Design the drive wheel for a small table robot that has one on each side; that makes 100 a year. Datum: the horn's outer face, on the shaft axis.

- It mounts on a round servo horn, 21 across and 2 thick. A centring boss 8.6 across stands 1 proud of the face. Four 1.7 mm holes on a 15 mm circle take flanged 2.2 x 8 tapping screws.
- The horn's own centre screw, head 4.8 across, must stay reachable with the wheel on.
- The shaft turns at 54 rpm on full cells and 43.2 rpm on low ones. The robot must still do 0.1 m/s then.
- Room: 65 mm in height, and 12 mm outward from the datum, screw heads included.
- Torque is 0.47 N m at stall. Handling adds 50 N upward on the rim or 50 N inward at the centre.
- Smooth tables, indoors, up to 35 °C.

Speed on low cells sets the smallest diameter: 0.1 m/s at 43.2 rpm needs 44.2 mm. I take 56 mm, which gives about 0.127 m/s and stays 9 mm under the height limit.

A flat 5 mm disc in PLA filament is enough. It prints outer face down, so the recess for the horn opens upward and the rim load runs along the layers. That recess is 9 mm across and 1.4 deep, so the boss centres the wheel without holding it off the horn's face.

Two 2.6 mm holes take the screws. Through 5 mm of wheel, an 8 mm screw passes the whole horn disc and ends 1 mm beyond; at stall each takes 31 N sideways. Two 2 mm holes lie at right angles to them. The 6 mm bore lets the centre screw's head through.

Six 13 mm windows on a 37 mm circle save plastic and leave 5.5 mm spokes and a 3 mm rim. With 50 N over a window, the rim sees about 11 MPa.

The model, in build123d:

```python
"""Wheel. Disc wheel; z = 0 lies on the horn."""

from build123d import *

HORN_PILOT_D = 8.6
HORN_PILOT_H = 1
WHEEL_D, WHEEL_T, WHEEL_BORE = 56, 5, 6
WINDOWS, WINDOW_D, WINDOW_CIRCLE, WINDOW_ANGLE = 6, 13, 37, -45
WHEEL_SCREW_CIRCLE, WHEEL_HOLE, SPARE_HOLE = 15, 2.6, 2
PRINT_EDGE, PRINT_FIT = 0.4, 0.4

with BuildPart() as wheel:
    with BuildSketch():
        Circle(WHEEL_D / 2)
        with PolarLocations(WINDOW_CIRCLE / 2, WINDOWS, WINDOW_ANGLE):
            Circle(WINDOW_D / 2, mode=Mode.SUBTRACT)
        Circle(WHEEL_BORE / 2, mode=Mode.SUBTRACT)
    extrude(amount=WHEEL_T)
    chamfer([e for e in wheel.edges().filter_by(GeomType.CIRCLE) if e.radius > WINDOW_D], PRINT_EDGE)
    with Locations((0, 0, WHEEL_T)):
        with PolarLocations(WHEEL_SCREW_CIRCLE / 2, 2):
            CounterSinkHole(WHEEL_HOLE / 2, WHEEL_HOLE / 2 + 0.3, counter_sink_angle=90)
        with PolarLocations(WHEEL_SCREW_CIRCLE / 2, 2, 90):
            Hole(SPARE_HOLE / 2)
    with Locations(Plane.XY.rotated((180, 0, 0))):  # recess that centres the wheel on the horn
        seat = (HORN_PILOT_D + PRINT_FIT) / 2
        CounterSinkHole(seat, seat + PRINT_EDGE, HORN_PILOT_H + PRINT_FIT, 90)

result = wheel.part
```
